Each of a kiosk's five inverted bottles needs a back that holds its spirit measure below and its clamp above; that makes 100 a year. Datum is the bottle's axis, at the measure's shoulder. The measure comes from below with an M30 neck and is held by a nut 36 mm across flats. The support is a vertical plate whose face lies 52 mm behind the axis, with two M5 threads 22 mm apart, 62 mm up. Bottles are up to 90 mm across. The clamp lies against the front of the back and is held from behind by an M5 knob, 355 to 415 mm up, depending on the bottle. Bottle and measure weigh 1.7 kg. Indoors, in view of guests, with splashes.

An L bent from one strip of 5 mm steel joins measure, support and clamp without a weld. S355 in its cold-forming grade takes the bend with an inside radius of one thickness, and black powder coat protects it.

The strip is 40 mm wide. Its short leg has a 30.4 mm hole for the measure's neck. The weight bends it with 17 N × 49.5 mm = 842 N mm. The weakest section runs across the two 5.5 mm screw holes, (40 − 11) × 5² / 6 = 121 mm³: 7 MPa. So the thickness serves stiffness when the measure is pushed, not strength.

The long leg stands 447 mm high. Its front is 47 mm from the axis, 2 mm clear of the widest bottle. A slot 5.5 mm wide lets the knob travel from 345 to 425 mm, which covers the bottles' range with 10 mm over at each end.

CAD program (FreeCAD, mm):

```python
"""Upright."""

import FreeCAD as App
import Part
from FreeCAD import Vector

CLEAR = {3: 3.4, 4: 4.5, 5: 5.5, 6: 6.6, 8: 9, 10: 11}

HOLDER_T, UPRIGHT_W, UPRIGHT_BACK, UPRIGHT_FOOT, UPRIGHT_TOP = 5, 40, 52, 1840, 2287
UPRIGHT_SCREW_Z = 1902
CLAMP_KNOB_Z = 2225
MEASURE_NECK = 30


def make_upright():
    t, half = HOLDER_T, UPRIGHT_W / 2
    floor = -UPRIGHT_FOOT  # where the kiosk's floor, from which the heights are counted, would lie
    start = UPRIGHT_BACK - 2 * t
    front = UPRIGHT_BACK - t

    # foot, with a round end
    arc = Part.Arc(Vector(half, 0, 0), Vector(0, -half, 0), Vector(-half, 0, 0)).toShape()
    sides = Part.makePolygon([
        Vector(-half, 0, 0), Vector(-half, start, 0),
        Vector(half, start, 0), Vector(half, 0, 0),
    ])
    foot = Part.Face(Part.Wire([arc] + sides.Edges)).extrude(Vector(0, 0, t))

    # square bend with an inside radius of one thickness
    root = Part.Face(Part.makePolygon([
        Vector(-half, start, 0), Vector(half, start, 0),
        Vector(half, start, t), Vector(-half, start, t),
        Vector(-half, start, 0),
    ]))
    bend = root.revolve(Vector(0, start, 2 * t), Vector(1, 0, 0), 90)

    # flange, with a round top
    top = floor + UPRIGHT_TOP
    arc = Part.Arc(
        Vector(half, front, top - half), Vector(0, front, top), Vector(-half, front, top - half)
    ).toShape()
    sides = Part.makePolygon([
        Vector(-half, front, top - half), Vector(-half, front, 2 * t),
        Vector(half, front, 2 * t), Vector(half, front, top - half),
    ])
    flange = Part.Face(Part.Wire([arc] + sides.Edges)).extrude(Vector(0, t, 0))

    upright = foot.multiFuse([bend, flange]).removeSplitter()

    # hole for the neck
    cuts = [Part.makeCylinder(MEASURE_NECK / 2 + 0.2, t + 2, Vector(0, 0, -1))]

    # slot for the clamp knob
    r = CLEAR[5] / 2
    y = front - 1
    low, high = floor + CLAMP_KNOB_Z - 40, floor + CLAMP_KNOB_Z + 40
    slot = Part.Wire([
        Part.LineSegment(Vector(r, y, low), Vector(r, y, high)).toShape(),
        Part.Arc(Vector(r, y, high), Vector(0, y, high + r), Vector(-r, y, high)).toShape(),
        Part.LineSegment(Vector(-r, y, high), Vector(-r, y, low)).toShape(),
        Part.Arc(Vector(-r, y, low), Vector(0, y, low - r), Vector(r, y, low)).toShape(),
    ])
    cuts.append(Part.Face(slot).extrude(Vector(0, t + 2, 0)))

    # screw holes
    for x in (-11, 11):
        cuts.append(Part.makeCylinder(r, t + 2, Vector(x, y, floor + UPRIGHT_SCREW_Z), Vector(0, 1, 0)))

    return upright.cut(cuts)


result = make_upright()
Part.show(result)
```
